The gland closes the open end of a steering cylinder and guides its rod. Take the barrel's mouth as zero, positive inward.

The barrel has a 60 mm bore. The chromed rod is 28 mm. Oil at 150 bar, proof 225, pushes the gland outward with 33 kN. A ring of 3.2 mm round wire takes this load: it sits in a barrel groove at 11 mm, its bore is 56.8 mm once seated, and it bears at 45 degrees. The ring can only be fitted with the gland pushed in beyond it; the gland is then drawn back. Nothing else keeps the ring in its groove. Without pressure the gland must not drop inward.

An oil recess starts at 35.5 mm, so stay short of it. The piston may stop against the inner face. Keep mud out and oil in, from -30 to 80 C. Seals are bought. We make 4,000 a year.

Ductile iron suits a turned piece that carries its load in compression. All bores and grooves can be cut in one chucking, so the rod's guide and the outer fit stay in line.

The nose is 56.4 mm in diameter, 0.4 mm under the seated ring, so it passes through with its paint and still blocks the ring from closing. Behind it a 45 degree flank rises to the 59.9 mm body and bears on the wire. The nose stands 5 mm out of the barrel, with a groove for a 57 x 2 circlip; that rests on the barrel's mouth and stops the gland from dropping in.

Inside come a wiper groove, a groove for a U-cup, and a 9.7 mm wide guide band groove, so the rod runs on the band and not on iron. Outside, a groove with a 55.2 mm floor takes a 3 mm O-ring at 20% squeeze, with room for a backup ring. The gland is 35 mm long and ends 30 mm inside.

The part in OpenSCAD (millimetres):

```openscad
// Gland. z = 0 is the nose's outer face, 5 mm outside the barrel's mouth; z runs inward.

$fn = 96;

BORE = 60;
FIT = 0.1;
RING_AT = 11;
RING_WIRE = 3.2;
RING_FLANK = RING_WIRE / sqrt(2);  // the ring bears on flanks of 45 degrees
ROD_D = 28;
GAP = 0.4;
O_GROOVE_D = 55.2;
O_GROOVE_W = 4;
BACKUP_T = 1.4;
BAND_T = 1.5;
ROD_BAND_W = 9.7;
NOSE_PLAY = 0.4;  // the painted nose is drawn back through the seated wire ring
NOSE_D = BORE - RING_WIRE - NOSE_PLAY;
NOSE_L = 5;
GLAND_L = 35;
MOUTH_D = 42;
GLAND_SHOULDER = NOSE_L + RING_AT + RING_FLANK - (BORE - NOSE_D) / 2;
GLAND_OUT = [[NOSE_D - 2, 0], [NOSE_D, 1], [NOSE_D, GLAND_SHOULDER],
             [BORE - FIT, GLAND_SHOULDER + (BORE - FIT - NOSE_D) / 2],
             [BORE - FIT, GLAND_L - 2], [BORE - 2, GLAND_L]];
GLAND_IN = [[MOUTH_D, 0], [34, 4], [34, 10], [ROD_D + GAP, 10], [ROD_D + GAP, GLAND_L]];
CLIP_GROOVE = [54, 2.7, 2.2];
GLAND_O_GROOVE = [O_GROOVE_D, 24, O_GROOVE_W + BACKUP_T];
WIPER_GROOVE = [36, 6, 4];
CUP_GROOVE = [36, 13, 6.3];  // the cup's groove to ISO 5597
GLAND_BAND_GROOVE = [ROD_D + 2 * BAND_T, 22.5, ROD_BAND_W];

function reversed(points) = [for (i = [len(points) - 1 : -1 : 0]) points[i]];

// The half section through [diameter, z] points.
module section(outline) {
    polygon([for (p = outline) [p[0] / 2, p[1]]]);
}

// The section of a groove [diameter, z, width], from its diameter to another.
module band(groove, to) {
    d = groove[0];
    z = groove[1];
    width = groove[2];
    section([[d, z], [to, z], [to, z + width], [d, z + width]]);
}

module gland() {
    rotate_extrude()
        difference() {
            section(concat(GLAND_OUT, reversed(GLAND_IN)));
            for (groove = [CLIP_GROOVE, GLAND_O_GROOVE])
                band(groove, BORE);
            for (groove = [WIPER_GROOVE, CUP_GROOVE, GLAND_BAND_GROOVE])
                band(groove, ROD_D);
        }
}

gland();
```
